Between a small gearmotor and a robot's wheel sits a friction clutch that slips when the robot lands hard. This part brings the motor's torque to the friction faces.

- Driving side: a cup, 22 mm inside and 26 mm outside, with four slots at 90° in its rim. Each slot is 6.2 mm wide and open for 5.5 mm along the axis.
- Driven side: an axle 10 mm across, with two flats 8 mm apart, passes through the middle and turns relative to this part when the clutch slips. The flats key the steel washers that press on the friction rings, and run on under this part.
- A friction ring, 21 mm outside and 10.2 mm inside, is bonded to each face and squeezed with 580 N.
- Torque up to 2.8 N m, both ways.
- The cup may sit slightly off the axle's line, and the wheel's side load may not reach the gearbox.
- 600 a year.

A flat disc with four lugs does the job, so it is laser cut from 2 mm stainless 420, with the bore reamed afterwards.

The disc is 21 mm across, like its friction rings, and stays clear of the 22 mm cup. The lugs reach out to 26 mm, flush with the cup's outside. At 2.8 N m and a radius of 12 mm, a single lug taking everything would press with 233 N on about 4 mm², or 58 MPa; shared by four it is 15 MPa.

What matters is which side centres the disc. The bore is 10.03 mm, close on the axle, and the two round sides between the axle's flats are wide enough to centre it. The lugs are 5.7 mm wide, with 0.25 mm of play on each flank. That covers the laser's tolerance and lets the cup run slightly off line, so the gearbox feels none of the wheel's side load.

CAD program (FreeCAD, mm):

```python
"""Clutch plate."""

import FreeCAD as App
import Part
from FreeCAD import Vector

CUP_D = 26
CUP_SLOT = 6.2
CUT_PLAY = 0.25
CLUTCH_D = 21
CLUTCH_BORE = 10.03
CLUTCH_PLATE_T = 2
CLUTCH_LUG_W = CUP_SLOT - 2 * CUT_PLAY

# two crossed bars, overlong so that the cup circle trims their ends
bar_l = CUP_D + 2
bar = Part.makeBox(bar_l, CLUTCH_LUG_W, CLUTCH_PLATE_T, Vector(-bar_l / 2, -CLUTCH_LUG_W / 2, 0))
lugs = bar.fuse(bar.rotated(Vector(0, 0, 0), Vector(0, 0, 1), 90))

# turned to keep the cylinder's seam between the lugs
cup = Part.makeCylinder(CUP_D / 2, CLUTCH_PLATE_T).rotated(Vector(0, 0, 0), Vector(0, 0, 1), 45)

plate = lugs.common(cup)
plate = plate.fuse(Part.makeCylinder(CLUTCH_D / 2, CLUTCH_PLATE_T))
plate = plate.cut(Part.makeCylinder(CLUTCH_BORE / 2, CLUTCH_PLATE_T + 2, Vector(0, 0, -1)))

result = plate.removeSplitter()
Part.show(result)
```
